Right half of a walking toy's gearbox; the left half meets it at x = 0. Right is −x. Positions (y back, z up) are from the front crankshaft.

- Crankshafts, 3 mm: (0, 0) and (17.35, 0). This half alone locates them, between a collar at x −7.5 and a crank at −9.6.
- Turning shaft, 1.5 mm, to x −9: (8.7, 5.9); its gear ends at −7.
- Fixed axles, 2 mm, to x −8: (0.7, 13.1) and (11, 16.9); gears end at −1.2 and −6.3.
- Motor: can 20 mm, 15 across flats, 25 long, nose 6 mm; shaft down at y 11, face at z 29.3. It gets warm.
- Upright circuit board, 24 × 17.5 × 1 mm: back face y −2.2, lower edge z 25.4.
- Two 2 mm leg plates with 4.7 mm upright slots slide on it: (0, 20) from x −14.2, and (17.35, 20) from −16.6. Each pushes 110 N fore and aft.
- 100,000 a year.

Steel shafts have to run in this part without bushes, so I mould it in acetal, which slides well when greased. The wall is 1.5 mm, and its inner face at x −7.6 clears the motor's flat by 0.1 mm.

Each crankshaft runs in a 3.1 mm bore whose outer end is at −9.5. That leaves 0.1 mm at the collar and 0.1 mm at the crank. The fixed axles stand in blind holes of 2.05 mm, and the turning shaft has a 1.6 mm bore.

The leg plates slide on 4.5 mm posts with 6.4 mm shoulders. Two ribs tie the posts together out to x −13.2. The rear post then bends over 4.4 mm: 110 × 4.4 / 24 = 20 MPa. From the bare wall it would be about twice that.

A ledge with a 6.1 mm hole seats the motor's nose, and a 14 by 18 mm window lets out its heat. The board's edge stands in a groove. Three screw bosses cross the case to meet the other half.

CAD program (FreeCAD, mm):

```python
"""Gearbox right. The front crankshaft, from which the brief measures, lies at y = -8, z = 78.5 here."""

import math
import FreeCAD as App
import Part
from FreeCAD import Vector

WALL = 1.5
DRAFT = 1
BORE_DRAFT = 0.7
SEATED = 0.05
CLOSE_RUN = 0.1  # play of the crankshafts, crank pins and ankle pins, which keep the soles level; their core pins are ground to size at the mould's trial
SCREW_D = 2.3
PILOT_D = 1.9
BOSS_D = 4.6
MODULE = 0.5
PINION_TEETH = 10
SECOND_TEETH = 34
THIRD_TEETH = 33
CRANK_TEETH = 32
SECOND_CENTRES, THIRD_CENTRES, CRANK_CENTRES = (MODULE * (teeth + PINION_TEETH) / 2 for teeth in (SECOND_TEETH, THIRD_TEETH, CRANK_TEETH))
CRANK_FAN = 13 * 360 / (CRANK_TEETH + PINION_TEETH)  # between the crank gears, about their pinion: at a whole number of these steps they mesh in phase
SECOND_BEARING, CROWN_BEARING = 138, 20  # directions from the third axle to the second, and from there to the crown's
PINION_FACE = 5.4
HUB_D = 4.1
END_PLAY = 0.1
SECOND_X, THIRD_X = 4.2, -1  # where wheel and pinion meet
CROWN_END_X = 6.3
MOTOR_D = 20
MOTOR_FLATS = 15
MOTOR_LENGTH = 25
MOTOR_RISE = 12.4
MOTOR_NOSE = (6, 1.6)
CRANK_Z, FRONT_CRANK_Y = 78.5, -8  # the centre of mass lies between the two cranks
CRANK_SPACING = 2 * CRANK_CENTRES * math.sin(math.radians(CRANK_FAN / 2))
REAR_CRANK_Y = FRONT_CRANK_Y + CRANK_SPACING
GUIDE_RISE = 20
GUIDE_Z = CRANK_Z + GUIDE_RISE
SHAFT_D = 2
AXLE_LENGTH = 16
CRANKSHAFT_D = 3
BEARING_D, BEARING_X = 6, (6.4, 9.5)  # the crankshafts' bearings: the left one's inner end, and the right one's outer end
POST_D, POST_SHOULDER_D = 4.5, 6.4
PLATE = 2  # thickness of leg cover and link
COVER_X, LINK_X = 14.2, 16.6
SIDE_PLAY = 0.4
GUIDE_POSTS = [(FRONT_CRANK_Y, COVER_X + PLATE + SEATED), (REAR_CRANK_Y, LINK_X + PLATE + SIDE_PLAY / 2)]  # y, and the post's tip
CLUTCH_PINION_FACE = 6
CLUTCH_SEAT_D = 1.5


def polar(centre, distance, degrees):
    return centre[0] + distance * math.cos(math.radians(degrees)), centre[1] + distance * math.sin(math.radians(degrees))


CRANKS = [(FRONT_CRANK_Y, CRANK_Z), (REAR_CRANK_Y, CRANK_Z)]
THIRD_AXLE = polar(CRANKS[0], CRANK_CENTRES, 90 - CRANK_FAN / 2)
SECOND_AXLE = polar(THIRD_AXLE, THIRD_CENTRES, SECOND_BEARING)
CROWN_AXLE = polar(SECOND_AXLE, SECOND_CENTRES, CROWN_BEARING)
MOTOR_Y, MOTOR_Z = CROWN_AXLE[0], CROWN_AXLE[1] + MOTOR_RISE
CASE_X = MOTOR_FLATS / 2 + 0.1 + WALL
CASE_FRONT, CASE_TAIL, CASE_BOTTOM, CASE_SHOULDER_Z = -21.1, 19.7, 68, 103.5
CASE_NECK, CASE_BACK = MOTOR_Y - MOTOR_D / 2 - WALL - 0.15, MOTOR_Y + MOTOR_D / 2 + WALL + 0.15
CASE_TOP = MOTOR_Z + MOTOR_LENGTH + WALL + 0.2
CASE = [(-17.6, CASE_BOTTOM, 9), (CASE_TAIL, CASE_BOTTOM, 10.4), (CASE_TAIL, 92, 4), (CASE_BACK, 96.5, 2), (CASE_BACK, CASE_TOP, 2),
        (CASE_NECK, CASE_TOP), (CASE_NECK, CASE_SHOULDER_Z), (-14.5, CASE_SHOULDER_Z, 4), (CASE_FRONT, 93, 6), (CASE_FRONT, 84, 8)]
CASE_SCREWS = [((-16.9, 85.2), 180), ((15.3, 88.5), 0), ((-4.4, 103.9), 180)]  # place, direction of the nearest wall
POST_RIB_Y, POST_RIB_Z, POST_RIB_X = (-14.2, 13.2), 2.2, 13.2  # two ribs tie the guide posts to each other and to the rim
MOTOR_VENT = [(MOTOR_Y + y, MOTOR_Z + z, 3) for y, z in ((-7, 4), (7, 4), (7, 22), (-7, 22))]  # a window at each flat of the can
BOARD_W, BOARD_H, BOARD_T, BOARD_Y, BOARD_Z = 24, 17.5, 1, CASE_NECK - 1.6, CASE_SHOULDER_Z + 0.4
BOARD_LIP, BOARD_RAIL = 0.8, 1.2  # it stands in two grooves on the gearbox


def lean(depth, slope=BORE_DRAFT):
    """How far a drafted wall leans over its depth."""
    return abs(depth) * math.tan(math.radians(slope))


def rect(u0, u1, v0, v1, radius=0):
    return [(u0, v0, radius), (u1, v0, radius), (u1, v1, radius), (u0, v1, radius)]


def outline(corners, x, inset=0):
    """A wire at x through counterclockwise corners (y, z) or (y, z, radius), moved inward by inset."""
    points = [Vector(x, corner[0], corner[1]) for corner in corners]
    turns = []
    for before, here, after, corner in zip(points[-1:] + points, points, points[1:] + points[:1], corners):
        arriving, leaving = (here - before).normalize(), (after - here).normalize()
        a, b = Vector(1, 0, 0).cross(arriving), Vector(1, 0, 0).cross(leaving)
        moved = here + (a + b) * (inset / (1 + a.dot(b)))
        radius = corner[2] if len(corner) > 2 else 0
        if radius:
            radius -= inset * math.copysign(1, a.cross(b).x)
            half = a.getAngle(b) / 2
            reach = radius * math.tan(half)
            middle = moved + (leaving - arriving).normalize() * (radius / math.cos(half) - radius)
            turns.append([moved - arriving * reach, middle, moved + leaving * reach])
        else:
            turns.append([moved])
    edges = []
    for turn, following in zip(turns, turns[1:] + turns[:1]):
        if len(turn) == 3:
            edges.append(Part.Arc(*turn).toShape())
        if turn[-1].distanceToPoint(following[0]) > 1e-6:
            edges.append(Part.LineSegment(turn[-1], following[0]).toShape())
    return Part.Wire(edges)


def slot(centre, length, width):
    y, z = centre
    return rect(y - length / 2, y + length / 2, z - width / 2, z + width / 2, width / 2)


def pad(corners, start, end, inset=0, edge=0, slope=DRAFT):
    """Corners, raised along x from start to end with draft and a rounded top edge. With inset: the room inside it."""
    top = end - math.copysign(inset, end - start)
    base = outline(corners, start, inset)
    if slope:
        body = Part.makeLoft([base, outline(corners, top, inset + lean(top - start, slope))], True, True)
    else:
        body = Part.Face(base).extrude(Vector(top - start, 0, 0))
    if edge > inset:
        rim = [e for e in body.Edges if all(abs(v.X - top) < 1e-5 for v in e.Vertexes)]
        body = body.makeFillet(edge - inset, rim)
    return body


def turned(centre, corners):
    """A body of revolution from corners (radius, place along x)."""
    points = [Vector(x, centre[0] + radius, centre[1]) for radius, x in corners]
    profile = Part.Face(Part.makePolygon(points + points[:1]))
    return profile.revolve(Vector(0, centre[0], centre[1]), Vector(1, 0, 0), 360)


def peg(centre, diameter, start, end, edge=0, slope=0):
    """A round pad."""
    radius = diameter / 2
    body = turned(centre, [(0, start), (radius, start), (radius - lean(end - start, slope), end), (0, end)])
    if edge:
        rim = [e for e in body.Edges if isinstance(e.Curve, Part.Circle) and abs(e.CenterOfMass.x - end) < 1e-5]
        body = body.makeFillet(edge, rim)
    return body


def bore(centre, diameter, mouth, end, lead=0.25):
    """A straight hole with a lead-in chamfer."""
    radius, throat = diameter / 2, mouth + math.copysign(lead, end - mouth)
    return turned(centre, [(0, mouth), (radius + lead, mouth), (radius, throat), (radius, end), (0, end)])


def boss(centre, tip, root):
    """A screw boss that widens from its tip to its root."""
    return turned(centre, [(0, tip), (BOSS_D / 2, tip), (BOSS_D / 2 + lean(root - tip), root), (0, root)])


def pilot(centre, tip, end):
    """The cored hole of a tapping screw, with its lead-in."""
    way, narrow = math.copysign(1, end - tip), PILOT_D / 2 - lean(end - tip)
    return turned(centre, [(0, tip), (SCREW_D / 2, tip), (PILOT_D / 2, tip + 0.4 * way), (narrow, end), (0, end)])


def board_frame():
    """The block that holds one edge of the board."""
    corners = rect(BOARD_Y - BOARD_T - BOARD_RAIL - 0.3, CASE_NECK + WALL - 0.3, GUIDE_Z + POST_RIB_Z, BOARD_Z + BOARD_H + BOARD_RAIL + 0.3)
    return pad(corners, 0, -(BOARD_W / 2 + 0.1 + BOARD_RAIL), slope=BORE_DRAFT)


def motor_window():
    """The motor's tail and tags stand in it."""
    return pad(rect(MOTOR_Y - 6, MOTOR_Y + 6, CASE_TOP - 3, CASE_TOP + 1), 0, WALL - CASE_X)


def case_half(hub_ends):
    """Shell, the board's groove, axle and crankshaft bearings, motor seat and the legs' guide posts."""
    wall, outside = WALL - CASE_X, -CASE_X
    part = pad(CASE, 0, outside, edge=1.2).fuse(board_frame()).removeSplitter()
    part = part.cut(pad(CASE, 0, outside, WALL))
    bay = rect(BOARD_Y - 5, CASE_NECK - 0.2, BOARD_Z - 0.25, BOARD_Z + BOARD_H + 5)
    groove = rect(BOARD_Y - BOARD_T - 0.16, BOARD_Y + 0.16, BOARD_Z - 0.16, BOARD_Z + BOARD_H + 0.2)
    part = part.cut(pad(bay, 0, -(BOARD_W / 2 - BOARD_LIP), slope=0.5))
    part = part.cut(pad(groove, 0, -(BOARD_W / 2 + 0.1), slope=0.5))
    # the crown's and the second axle stand still in blind holes; the clutch shaft turns, its thin end in the right wall
    blind = (SHAFT_D + SEATED, -(AXLE_LENGTH / 2 + END_PLAY))
    clutch = (CLUTCH_SEAT_D + CLOSE_RUN, outside)
    for at, end, (diameter, floor) in zip((CROWN_AXLE, SECOND_AXLE, THIRD_AXLE), hub_ends, (blind, blind, clutch)):
        seat = end - END_PLAY
        part = part.fuse(peg(at, HUB_D + 2 * lean(wall - seat), wall, seat, slope=BORE_DRAFT)).removeSplitter()
        part = part.cut(bore(at, diameter, seat, floor, 0.15))
    for at in CRANKS:
        part = part.fuse(peg(at, BEARING_D, outside, -BEARING_X[1])).removeSplitter()
        part = part.cut(bore(at, CRANKSHAFT_D + CLOSE_RUN, wall, -BEARING_X[1], 0.2))
    motor_seat = pad(rect(MOTOR_Y - 4.5, CASE_BACK - 0.7, MOTOR_Z - WALL, MOTOR_Z), wall, 0, slope=BORE_DRAFT)
    part = part.fuse(motor_seat).removeSplitter()
    part = part.cut(Part.makeCylinder((MOTOR_NOSE[0] + 0.1) / 2, 3, Vector(0, MOTOR_Y, MOTOR_Z - 2)))
    part = part.cut(motor_window())
    part = part.cut(pad(MOTOR_VENT, wall, outside, slope=0))
    for z in (GUIDE_Z - POST_RIB_Z, GUIDE_Z + POST_RIB_Z):
        part = part.fuse(pad(rect(*POST_RIB_Y, z - WALL / 2, z + WALL / 2), outside + 0.5, -POST_RIB_X)).removeSplitter()
    for y, reach in GUIDE_POSTS:
        shoulder, tip = -(reach - PLATE - SIDE_PLAY), -reach
        part = part.fuse(peg((y, GUIDE_Z), POST_SHOULDER_D, outside, shoulder, slope=DRAFT)).removeSplitter()
        part = part.fuse(peg((y, GUIDE_Z), POST_D, shoulder, tip, edge=0.5)).removeSplitter()
        part = part.cut(pilot((y, GUIDE_Z), tip, -(CASE_X + 0.3)))
    return part


root = WALL - CASE_X
part = case_half([-CROWN_END_X, SECOND_X - PINION_FACE, THIRD_X - CLUTCH_PINION_FACE])
for at, toward in CASE_SCREWS:
    part = part.fuse(boss(at, -root, root)).removeSplitter()
    part = part.fuse(pad(slot(polar(at, 1.5, toward), 4, 3), root, 0)).removeSplitter()
    part = part.cut(pilot(at, -root, root))

result = part.removeSplitter()
Part.show(result)
```
